- Cover for the top of a running robot's upper arm; 60 a year, one shape for both arms.
- Datum: the shoulder's centre. z runs down the arm, y outward, x across.
- It surrounds an arm drive 70 mm across, z 59 to 114, and its mounting ring, 72 mm across, z 53 to 59.
- The arm's spine runs down the outside. Its flat face at y 44 has M3 threads at z 98 and 114. Between z 71 and 89 a thicker head, 31 mm wide, stands out to y 46; a lug above it reaches y 46.5.
- Above, a link's underside at z 52 sweeps ±90° over the cuff.
- Below, the next cover starts at z 124.
- Only knocks and handling load it. It goes on from above, before the drive.
- It must stay inside y 55.

The cuff has to follow a round drive with a spine on one side, carry almost nothing and be made 60 times a year. I print it in PA12 powder: no tool, no draft, and the outline can change along the arm.

It is an open tube with 2 mm walls from z 53 to 123, which leaves 1 mm to the turning link and 1 mm to the next cover.

The outline is squarer than an ellipse for a reason. At the edge of the spine's head, 15.5 mm off the middle, an ellipse of the same width would come in to about y 45 and hit the head at 46. This one passes just outside it.

Two 11 mm bosses reach in from the wall to the spine's face at y 44. Their wells sink the M3 heads onto 2 mm of nylon, inside the outer face at y 50.

CAD program (FreeCAD, mm):

```python
"""Arm cuff. The origin is the shoulder's centre, but z points up here: the brief's z 53 to 123 is z -53 to -123."""

import math
import FreeCAD as App
import Part
from FreeCAD import Vector

CLEARANCE = {2: 2.4, 2.5: 2.9, 3: 3.4, 4: 4.5, 5: 5.5, 6: 6.6, 8: 9}  # ISO 273, medium
SPINE_Y = (36, 44)
CUFF_SCREWS = (-98, -114)
COVER_WALL = 2
ARM_CUFF = [(53, -40, 50, -42, 42, 2.5, 0), (85, -41, 50, -43, 43, 2.5, 0), (123, -39, 50, -39, 39, 2.4, 0)]  # rows down the arm


def rounds(points, d, y0, y1):
    """Cylinders along y at points (x, z), from y0 to y1."""
    return [Part.makeCylinder(d / 2, y1 - y0, Vector(x, y0, z), Vector(0, 1, 0)) for x, z in points]


def spline(points, start, end):
    """A smooth cubic edge through points at parameters 0, 1, 2 and so on, with start and end as its end derivatives."""
    last = len(points) - 1
    q, r, steps = points[0] + start / 3, 0, []
    for i in range(1, last):
        a = 3 if i == 1 else 2
        b = 7 if i in (1, last - 1) else 8
        c = 3 if i == last - 1 else 2
        w = b - a * r
        q, r = (points[i] * 12 - q * a) / w, c / w
        steps.append((q, r))
    poles = [points[-1], points[-1] - end / 3]
    for q, r in steps[::-1]:
        poles.append(q - poles[-1] * r)
    poles = [points[0], points[0] + start / 3] + poles[::-1]
    curve = Part.BSplineCurve()
    curve.buildFromPolesMultsKnots(poles, [4] + [1] * (last - 1) + [4], [float(i) for i in range(last + 1)], False, 3)
    return curve.toShape()


def section(x, y0, y1, z0, z1, n, mid):
    """The outline across the arm at x down it: y0 to y1 wide at height mid, z0 to z1 high. n: 2 an ellipse, 3 full, 6 nearly square."""
    y, half, edges = (y0 + y1) / 2, (y1 - y0) / 2, []
    turns = [k * math.pi / 400 for k in range(401)]
    rise = [abs(math.sin(t)) ** (2 / n) if 0 < k < 400 else 0 for k, t in enumerate(turns)]
    for high in (z1 - mid, z0 - mid):
        fine = [Vector(mid + high * r, y + half * math.copysign(abs(math.cos(t)) ** (2 / n), math.cos(t)), -x) for t, r in zip(turns, rise)]
        run = [0]
        for a, b in zip(fine, fine[1:]):
            run.append(run[-1] + (b - a).Length)
        points, i = [fine[0]], 0
        for k in range(1, 12):
            s = run[-1] * k / 12
            while run[i + 1] <= s:
                i += 1
            points.append(fine[i] + (fine[i + 1] - fine[i]) * ((s - run[i]) / (run[i + 1] - run[i])))
        points.append(fine[-1])
        way = Vector(math.copysign(run[-1] / 12, high), 0, 0)
        edges.append(spline(points, way, way * -1))
    return Part.Wire(edges)


def even(rows, count=20):
    """Rows at even steps, on curves that pass through the given ones and never overshoot them: a loft through uneven sections bulges."""
    steps = [math.hypot(b[0] - a[0], max(abs(v - u) for u, v in zip(a[1:5], b[1:5]))) for a, b in zip(rows, rows[1:])]
    rates = [[(v - u) / h for u, v in zip(a, b)] for a, b, h in zip(rows, rows[1:], steps)]
    slopes = [rates[0], *([2 * p * q / (p + q) if p * q > 0 else 0 for p, q in zip(a, b)] for a, b in zip(rates, rates[1:])), rates[-1]]
    out = []
    for i in range(count):
        s, k = i * sum(steps) / (count - 1), 0
        while k < len(steps) - 1 and s > steps[k]:
            s, k = s - steps[k], k + 1
        t, h = s / steps[k], steps[k]
        out.append([(1 + 2 * t) * (1 - t) ** 2 * a + t * (1 - t) ** 2 * h * p + t * t * (3 - 2 * t) * b + t * t * (t - 1) * h * q for a, b, p, q in zip(rows[k], rows[k + 1], slopes[k], slopes[k + 1])])
    return out


def inside(rows, wall, past):
    """The rows of the room within wall, which runs past both open ends."""
    out = []
    for k, r in enumerate(rows):
        a, b = rows[max(k - 1, 0)], rows[min(k + 1, len(rows) - 1)]
        sides = [r[i] + wall * math.hypot(1, (b[i] - a[i]) / (b[0] - a[0])) * (1 if i % 2 else -1) for i in range(1, 5)]
        out.append((r[0], *sides, *r[5:]))
    out[0] = (out[0][0] - past, *out[0][1:])
    out[-1] = (out[-1][0] + past, *out[-1][1:])
    return out


def body(rows, wall=0.0, past=1.0):
    """A smooth solid down the arm through rows (x, y0, y1, z0, z1, n, mid), cut square at its ends.
    With wall: the room inside, which runs past the open ends."""
    if wall:
        rows = inside(rows, wall, past)
    return Part.makeLoft([section(*r) for r in even(rows)], True, False, False, 8)


def screw_wells(points, y, seat, outside):
    """Holes through a cover's bosses for M3 screws whose heads lie at seat, measured from y."""
    return rounds(points, CLEARANCE[3], y + seat - 5, y + outside) + rounds(points, 6.5, y + seat, y + outside)


rows = ARM_CUFF
screws = CUFF_SCREWS

lateral, points = SPINE_Y[1], [(0, z) for z in screws]
room = body(rows, COVER_WALL)
for boss in rounds(points, 11, lateral, lateral + 20):
    room = room.cut(boss)

tube = body(rows).cut(room)
for well in screw_wells(points, lateral, COVER_WALL, 20):
    tube = tube.cut(well)

result = tube
Part.show(result)
```
